Job: guide three jaw slides and carry the scroll ring of a hand chuck on a welding table. Datum: table face z = 0, and the axis.

- Table: recess 86 x 3 mm deep; M8 threads on a 100 mm circle at 90°, 210° and 330°, for screws 35 mm long.
- A 3.42 mm retaining ring lies between body and table, held up by M4 screws on a 100 mm circle at 0°, 120° and 240°.
- Scroll ring: bore 116, outside 184, z 3.5 to 21.5. It turns on the body. Its levers sweep outward below z 7.4.
- Slides at 270°, 30° and 150°: head 19.9 wide, z 21.6 to 26.9, with teeth down to 18.1; neck 13.9 wide, up to 38.1. They run in and out past the rim.
- A 15 mm gas hose passes the centre.

Each jaw presses with about 1 kN; the work weighs up to 50 kg. Spatter and grit. 400 a year.

Cast iron slides well against steel and comes near its shape from a simple sand pattern, which 400 a year can pay for. Spigot, hub and bore are turned in one chucking, so the scroll runs true to the table.

The spigot is 85.95 mm and stops 0.3 mm above the recess floor, so the body seats on the retaining ring. The hub is 115.85 mm, 0.15 mm under the scroll's bore.

A skirt of 200 mm outside and 185 inside keeps spatter off the scroll. It ends at z 10, so the levers pass 2.6 mm beneath it.

The T-slots are 20 mm wide with a 14 mm neck, and 11 mm of iron lies over the slide's head. Three pads, 48 mm wide, carry that height; between them the face drops 6 mm.

The screws' seats at z 24 leave 11 mm of each M8 in the table. The 80 mm bore passes the hose.

CAD program (OpenSCAD, mm):

```openscad
/* Chuck body. */

$fn = 96;
BODY_FN = 360;
eps = 0.01;

PITCH = 0.7;   // M4
CLEAR = 9;     // M8
RUN = 0.05;
STRIP = 3.42;
REGISTER_D = 86;
REGISTER_DEPTH = 3;
CHUCK_D = 200;
CHUCK_BORE = 80;
CHUCK_CIRCLE = 50;
RIM_Z = 10;
FACE_Z = 32;
PAD_Z = 38;
PAD_W = 48;
BOLT_SEAT = 24;
BOLT_SINK_D = 14;
JAW_ANGLES = [270, 30, 150];
BOLT_ANGLES = [90, 210, 330];
TEE_Z = 18;
TEE_TOP = 27;
TEE_W = 20;
NECK_W = 14;
SCROLL_HUB = 116;
HUB_PLAY = 0.15;
SCROLL_D = 184;
RIB_TOP = 21.5;
RETAINER_CIRCLE = 50;

RETAINER_ANGLES = [for (a = BOLT_ANGLES) a + 30];
SKIRT_D = SCROLL_D + 1;
ROOF_Z = RIB_TOP + 0.2;

// A threaded hole going up from z = 0, with its tapping drill beyond.
module blind_thread(d, depth) {
    translate([0, 0, -eps]) {
        cylinder(d = d, h = depth + eps);
        cylinder(d = d - PITCH, h = depth + 2 * PITCH + eps);
    }
}

// The round body, with the scroll's annular recess open below.
module chuck_blank() {
    bore = CHUCK_BORE / 2;
    hub = (SCROLL_HUB - HUB_PLAY) / 2;
    spigot = (REGISTER_D - RUN) / 2;
    end = 0.3 - REGISTER_DEPTH;

    rotate_extrude($fn = BODY_FN)
        polygon([
            [bore, end],
            [spigot - 0.5, end],
            [spigot, end + 0.5],
            [spigot, STRIP],
            [hub - 0.5, STRIP],
            [hub, STRIP + 0.5],
            [hub, ROOF_Z],
            [SKIRT_D / 2, ROOF_Z],
            [SKIRT_D / 2, RIM_Z],
            [CHUCK_D / 2 - 1, RIM_Z],
            [CHUCK_D / 2, RIM_Z + 1],
            [CHUCK_D / 2, PAD_Z],
            [bore + 1, PAD_Z],
            [bore, PAD_Z - 1]
        ]);
}

// Lowers the face everywhere but on the three jaw pads.
module chuck_unslotted() {
    difference() {
        chuck_blank();
        translate([0, 0, FACE_Z])
            linear_extrude(PAD_Z - FACE_Z + eps)
                difference() {
                    circle(CHUCK_D);
                    for (a = JAW_ANGLES)
                        rotate(a)
                            translate([0, -PAD_W / 2])
                                square([CHUCK_D + eps, PAD_W]);
                }
    }
}

module jaw_slot() {
    length = CHUCK_D / 2 + 10;
    translate([0, -TEE_W / 2, TEE_Z])
        cube([length, TEE_W, TEE_TOP - TEE_Z]);
    translate([0, -NECK_W / 2, TEE_Z])
        cube([length, NECK_W, PAD_Z - TEE_Z + eps]);
}

module chuck_body() {
    difference() {
        chuck_unslotted();
        for (a = JAW_ANGLES)
            rotate(a) jaw_slot();
        for (a = BOLT_ANGLES)
            rotate(a) translate([CHUCK_CIRCLE, 0, 0]) {
                cylinder(d = CLEAR, h = FACE_Z);
                translate([0, 0, BOLT_SEAT])
                    cylinder(d = BOLT_SINK_D, h = FACE_Z);
            }
        for (a = RETAINER_ANGLES)
            rotate(a) translate([RETAINER_CIRCLE, 0, STRIP])
                blind_thread(4, 10.5);
    }
}

chuck_body();
```
